An outdoor oil tank has a front wall of 8 mm structural steel. A control cabinet hangs in front of it. The wall needs an upright outside stiffener behind that cabinet.

Datum: x from the tank's middle, y outward from the wall's upright face, z up from the floor plate's top.

- Stiffen the wall at x = 325. Channels inside the tank, 80 mm wide and centred at x = 190 and 570, carry the main load and leave 300 mm of bare wall between them.
- The tank's relief valve opens at 0.55 bar.
- Follow the wall: upright above z = 130, below that leaning inward by 8°, so that its foot is at y = -18.3. There an outside fillet weld joins it to the floor plate, which stands out 5 mm beyond it.
- Stay clear of the cabinet's back at y = 60.
- Leave the wall free above the cabinet, whose top is at z = 946.
- Withstand rain and -20 to +40 °C.
- 200 a year.

Between the inner channels the bare wall spans 300 mm sideways. At 0.55 bar it bulges there by only 0.055 x 300⁴ / (384 x 210,000 x 8³ / 12) = 0.13 mm, and an upright rib hardly lessens that, because it moves out with the wall. What the rib does is help the channels against the longer bend, from the floor to the top of the wall. There are only 60 mm in front of it. A flat plate set on edge is the simplest stiffener for that depth; a tee would be stiffer, but is one more piece to weld.

I make it 50 mm deep, which leaves 10 mm to the cabinet's back, and 10 mm thick. Against that upright bend it has, on its own, 10 x 50³ / 12 = 104,000 mm⁴, about eight times the 300 x 8³ / 12 = 12,800 mm⁴ of the bare wall. Welded on, it gains more, because the wall becomes its flange.

The inner edge bends 8° at a height of 130 mm, so it follows the leaning part of the wall too. It stops at z = 15, because the weld between wall and floor plate is about 5 mm high: a square corner carried down to the floor would run into it and hold the rib about 5 mm off the wall. Now 10 mm stay free above the weld. From z = 70 down, the outer edge runs in to a foot 12 mm wide. The rib is 915 mm long, with its top at z = 930, and so ends 16 mm below the cabinet's top.

S235 plate welds readily to the wall. Laser cutting gives the bent edge and the tapered foot in one pass, without a tool. It is painted with the tank.

The model, in CadQuery:

```python
"""Rib, drawn lying flat: x points into the tank from the wall's upright face, y up from the floor plate's top, and z along the wall from the rib's middle."""

from math import radians, tan
import cadquery as cq

CREASE_H = 130
CREASE_ANGLE = 8
RIB_FOOT = 15  # it starts clear of the weld between wall and floor plate
FOOT_IN = (CREASE_H - RIB_FOOT) * tan(radians(CREASE_ANGLE))
RIB_W = 50
RIB_T = 10
RIB_H = 930  # its top, from the floor plate; it ends behind the cabinet

result = (
    cq.Workplane("XY")
    .polyline([
        (FOOT_IN, RIB_FOOT),
        (0, CREASE_H),
        (0, RIB_H),
        (-RIB_W, RIB_H),
        (-RIB_W, 70),
        (FOOT_IN - 12, RIB_FOOT),
    ])
    .close()
    .extrude(RIB_T / 2, both=True)
)
```
